All the plugs at the foot of a sorting robot sit on one removable plate, which also closes the service opening in the back of its cast pedestal. The opening is 72 mm wide and 116 high with 25 mm corner radii, in a flat face 87 x 126 mm, and has M4 threads at (±34, ±52) from its centre. The plate carries, from the same centre: a power connector that needs a 35 x 52 mm cutout and M4 screws at (±16, ±35); two M10 air fittings at (-11.5, ±49); two M12 sockets at (11.5, ±49); an M4 earth screw at (-27, 20); and inside, a battery holder with M3 screws at (26, ±12). Plugging and unplugging can push or pull with 100 N. It works in a dry hall, and we need 600 a year.

This is a flat piece with many openings, so I laser cut it from 4 mm mild steel, S235. Steel also gives the earth screw a sound metal path.

The outline is 82 x 124 mm with 5 mm corners. It overlaps the opening by 5 mm at the sides and 4 mm at top and bottom, and stays on the flat face. The four fixing holes are 4.5 mm and fall where the opening's large corner radii leave metal behind them.

The thickness comes from the threads. The connector, earth and battery holder screws go straight into the plate, and 4 mm gives M4 nearly six turns and M3 eight. It is also stiff enough. With 100 N at the middle of the 104 mm between screws, the moment is 2.6 N m. The 47 mm of plate left beside the connector cutout then sees about 21 MPa.

The fittings and sockets have their own nuts, so they get plain holes of 10.5 and 12.5 mm.

The part in CadQuery (millimetres):

```python
"""Connector plate."""

import cadquery as cq

CLEARANCE = {3: 3.4, 4: 4.5, 5: 5.5, 6: 6.6, 12: 13.5}


def pairs(*spots):
    """Each spot and its mirror image."""
    return [(x, way * y) for x, y in spots for way in (1, -1)]


def shifted(spots, dx):
    return [(x + dx, y) for x, y in spots]


PANEL_W = 82
PANEL_H = 124
PANEL_T = 4
PANEL_SCREWS = pairs((-34, 52), (34, 52))
HAN_CUTOUT = (35, 52)
HAN_SCREWS = pairs((-16, 35), (16, 35))
AIR_PORTS, AIR_THREAD = pairs((-11.5, 49)), 10
SIGNAL_AT = (11.5, -49)
USER_AT = (11.5, 49)
SIGNAL_THREAD = 12
EARTH_AT = (-27, 20)
HOLDER_X = 26
HOLDER_SCREWS = pairs((0, 12))


han_cutout = cq.Workplane("XY").rect(*HAN_CUTOUT).extrude(PANEL_T).edges("|Z").fillet(2)

plate = (
    cq.Workplane("XY")
    .rect(PANEL_W, PANEL_H)
    .extrude(PANEL_T)
    .edges("|Z")
    .fillet(5)
    .cut(han_cutout)
)


def bores(spots, d):
    """Upright through holes at the (x, y) spots."""
    return cq.Workplane("XY").pushPoints(spots).circle(d / 2).extrude(PANEL_T)


plate = (
    plate.cut(bores(PANEL_SCREWS, CLEARANCE[4]))
    .cut(bores([*HAN_SCREWS, EARTH_AT], 4))
    .cut(bores(AIR_PORTS, AIR_THREAD + 0.5))
    .cut(bores(shifted(HOLDER_SCREWS, HOLDER_X), 3))
    .cut(bores([SIGNAL_AT, USER_AT], SIGNAL_THREAD + 0.5))
)

result = plate
```
